Inside a survey drone's rear body, one floor carries three electronic units. Stations are in mm aft of the nose. The floor is glued onto two foam bearers, 56 to 64 mm either side of the centreline, from 445 to 640. On it go an autopilot, 84 × 44 mm, centred at 455, and a speed controller, 34 mm wide and 66 long, centred at 662, both on adhesive pads. Between them a power board, 100 × 70 mm, stands at 588 on M3 standoffs in a 90 × 60 mm pattern, whose threads reach 6 mm down for a nut 2.4 mm high. A tray ends at 410 and the motor's air duct begins at 713. The heaviest unit weighs 60 g, and the launch jolts it with 19 g. Weight here is behind the balance point and unwelcome. Make 100 a year.

Loads are small: 0.06 kg × 19 g is 11 N. Weight and a good gluing face matter more, so the deck is 3 mm plywood, laser-cut. With the 2.4 mm nut that makes 5.4 mm, within the standoff's 6 mm of thread.

It is 132 mm wide, to cover both bearers with 2 mm to spare, and starts at station 430, just ahead of the autopilot. Behind 642 only the narrow speed controller is left to carry, so the sides taper to 68 mm at station 700. That is 13 mm short of the air duct.

Two windows, 66 × 50 mm under the power board and 92 × 56 mm ahead of it, take out about 16 g. Both stay at least 10 mm inside the bearers. Four 3.4 mm holes take the standoffs.

The model, in CadQuery:

```python
"""Deck."""

import cadquery as cq

HANDS = (1, -1)  # right, left
CLEAR = {3: 3.4, 4: 4.5, 5: 5.5, 6: 6.6, 8: 8.2}  # ISO 273, but closer for M8

PLY = 3
BOARD_AT = (0, -588)
BOARD_HOLES = [(a * 45, b * 30) for a in HANDS for b in HANDS]


def oblong(x0, x1, y0, y1, r):
    return (
        cq.Workplane("XY")
        .center((x0 + x1) / 2, (y0 + y1) / 2)
        .rect(x1 - x0, y1 - y0)
        .extrude(PLY)
        .edges("|Z")
        .fillet(r)
    )


def centred(at, size, r):
    return oblong(at[0] - size[0] / 2, at[0] + size[0] / 2, at[1] - size[1] / 2, at[1] + size[1] / 2, r)


deck = (
    cq.Workplane("XY")
    .polyline([(66, -430), (66, -642), (34, -700), (-34, -700), (-66, -642), (-66, -430)])
    .close()
    .extrude(PLY)
    .edges("|Z")
    .fillet(8)
)
deck = (
    deck.faces(">Z")
    .workplane(origin=(*BOARD_AT, PLY))
    .pushPoints(BOARD_HOLES)
    .hole(CLEAR[3])
)
deck = deck.cut(centred(BOARD_AT, (66, 50), 10))
deck = deck.cut(oblong(-46, 46, -542, -486, 10))

result = deck
```
